In a hand-therapy drive, a curved nylon rack slides out of a split housing to bend a knuckle. Each housing half needs a replaceable guide for it. Radii are from the joint's axis, widths from the rack's mid-plane.

- Rack band: radius 21.3 to 26.3 mm, 4.3 mm to each side, inner corners bevelled 0.9 mm. The teeth outside it reach 2.5 mm to each side.
- A lug on each flank, at radius 24.4 mm, is 1.6 mm wide, 2.5 mm long and 0.75 mm high. The guide stops it 1.2 degrees beyond each end of a 70-degree stroke.
- Room in a half: radius 19 to 28 mm, 5.5 mm from the mid-plane. It starts at the housing's mouth, a plane 14.8 mm above the axis, and ends at a ray 42 degrees above that plane's direction on the far side, where a sill 15.7 mm above the axis bounds it from below.
- At full stroke about 12 mm of band stays guided, under a moment of 1.9 N m shared by both guides.
- Glass-filled rack, PTFE grease, 10,000 guides a year.

The band must be held from inside, outside and the flank, yet leave the teeth free. The liner is a curved channel that does this with an inner track, a 0.8 mm floor and an outer ledge, each 0.12 mm clear of the band.

The ledge is 1.2 mm thick and overlaps the band's shoulder by 1.6 mm. Over 12 mm, the moment makes a couple of about 1,900 / 8 = 240 N. On two ledges, each loaded over half that length, the mean pressure is 240 / (2 × 1.6 × 6) = 12.5 MPa, and about twice that at the end. Bearing-grade acetal suits this slow, greased slide.

A window through the floor takes the lug, and its ends are the stops. A key 2.4 mm wide on the back keeps the liner from sliding round with the rack.

The shape is symmetric about its middle, so one injection mould serves both housing halves.

The part in CadQuery (millimetres):

```python
"""Knuckle liner."""

import math
import cadquery as cq

SLIGHT = 0.6  # draft of the liner's walls and ends, in degrees
TEETH, DEPTH, LEAN, STROKE, SPARE, BEVEL = 56, 8.5, 31, 70, 3.8, 0.9
BAND = 6.7  # from the pitch circle in to the band's inner edge
OVERRUN = 1.2  # degrees from each end of the controller's range to the hard stop
MODULE = 1
RACK_HALF, BAND_HALF, BAND_OUT, GUIDE_PLAY = 2.5, 4.3, 1.7, 0.12  # the band lies inside the pitch circle
LINER_T = 0.8
LEDGE_T = 1.2
LEDGE_Z = 2.7
LINER_FIT = 0.03
LINER_KEY, LINER_END = (0.9, 2.4, 3.5), 0.1  # depth, width and height of the key on its back; it ends just inside the mouth
LUG_IN, LUG_W, LUG_LENGTH, LUG_H = 1.9, 1.6, 2.5, 0.75  # a lug on each side of the band runs in a window of the liner, whose ends are the stops
SADDLE = -5.3
CRADLE_PAD = (23, 11, 1)

PITCH_R = TEETH * MODULE / 2


def lean(height, angle=SLIGHT):
    return height * math.tan(math.radians(angle))


def sector(section, start, end):
    """A section of (radius, z) swept about z from one angle to another."""
    return (
        cq.Workplane("XZ")
        .polyline(section)
        .close()
        .revolve(end - start, (0, 0), (0, 1))
        .rotate((0, 0, 0), (0, 0, 1), start)
    )


def mouth_rise():
    """From the joint's axis up to the pod's mouth: bone and skin, pad, cradle."""
    return DEPTH + CRADLE_PAD[2] - SADDLE


def tail_angle():
    return 90 + LEAN - STROKE - math.degrees(SPARE / PITCH_R)


def liner_walls():
    """A liner's inner and outer radius."""
    return PITCH_R - BAND - GUIDE_PLAY - LINER_T, PITCH_R - BAND_OUT + GUIDE_PLAY + LEDGE_T


def liner_angle():
    """A liner's middle, half way from the rack's tail to the mouth. It is symmetric about that, so one piece fits both halves."""
    return (tail_angle() + 180 - math.degrees(math.asin((mouth_rise() + LINER_END) / liner_walls()[1]))) / 2


def liner_back():
    """The section of a liner's back, from the inner wall's edge to the outer ledge's."""
    (inner, outer), top, bevel = liner_walls(), BAND_HALF + GUIDE_PLAY + LINER_T, BEVEL + 0.6 * (LINER_T + GUIDE_PLAY)
    return [(inner + lean(top - bevel), top - bevel), (inner + bevel, top), (outer - lean(top), top)]


def liner_key(middle, low):
    (deep, wide, high), inner = LINER_KEY, liner_walls()[0]
    half = math.degrees(wide / 2 / inner)
    return sector([(inner - deep + lean(low), low), (inner + 0.3, low), (inner + 0.3, high), (inner - deep + lean(high), high)], middle - half, middle + half)


def lug(middle, swing=0, by=0):
    """The rack's stop lug, or the window in which it swings so far to each side."""
    r = PITCH_R - BAND_OUT - LUG_IN
    half, wide, top = swing + math.degrees(LUG_LENGTH / 2 / r), LUG_W / 2 + by, BAND_HALF + LUG_H + 5 * by
    return sector([(r - wide, BAND_HALF - 0.1), (r + wide, BAND_HALF - 0.1), (r + wide, top), (r - wide, top)], middle - half, middle + half)


def band_section(by=0):
    """Half of the rack's band, from the middle plane round to its shoulder."""
    inner, outer, top = PITCH_R - BAND - by, PITCH_R - BAND_OUT + by, BAND_HALF + by
    bevel = BEVEL + 0.6 * by
    return [(inner, 0), (inner + lean(top - bevel), top - bevel), (inner + bevel, top), (outer - lean(top - RACK_HALF), top), (outer, RACK_HALF)]


def liner_face():
    """The section of what the band runs on."""
    (inner, _), *between, (outer, _) = band_section(GUIDE_PLAY)
    return [(inner, LINER_FIT), *between, (outer, LEDGE_Z)]


def liner_ends():
    """The corners of the wedge that a liner ends on."""
    turn = math.radians(liner_angle() - 90)
    low = (mouth_rise() + LINER_END) / math.cos(turn)
    return [(0, low), (50, low + 50 * math.tan(turn)), (50, 50), (-50, 50), (-50, low + 50 * math.tan(turn))]


def liner():
    """A curved channel about z with its middle on y: inner track, floor and outer ledge.
    z is the joint's axis, and z = 0 the rack's mid-plane. In the housing, whose mouth is level, the liner stands turned about z by 5.3 degrees toward the mouth."""
    inner, outer = liner_walls()
    wedge = cq.Workplane("XY").polyline(liner_ends()).close().extrude(7, taper=SLIGHT)
    return (
        sector([(inner, LINER_FIT), *liner_back(), (outer - lean(LEDGE_Z), LEDGE_Z), *liner_face()[::-1]], 0, 180)
        .intersect(wedge)
        .union(liner_key(90, LINER_FIT))
        .cut(lug(90, STROKE / 2 + OVERRUN, 0.2))
    )


result = liner()
```
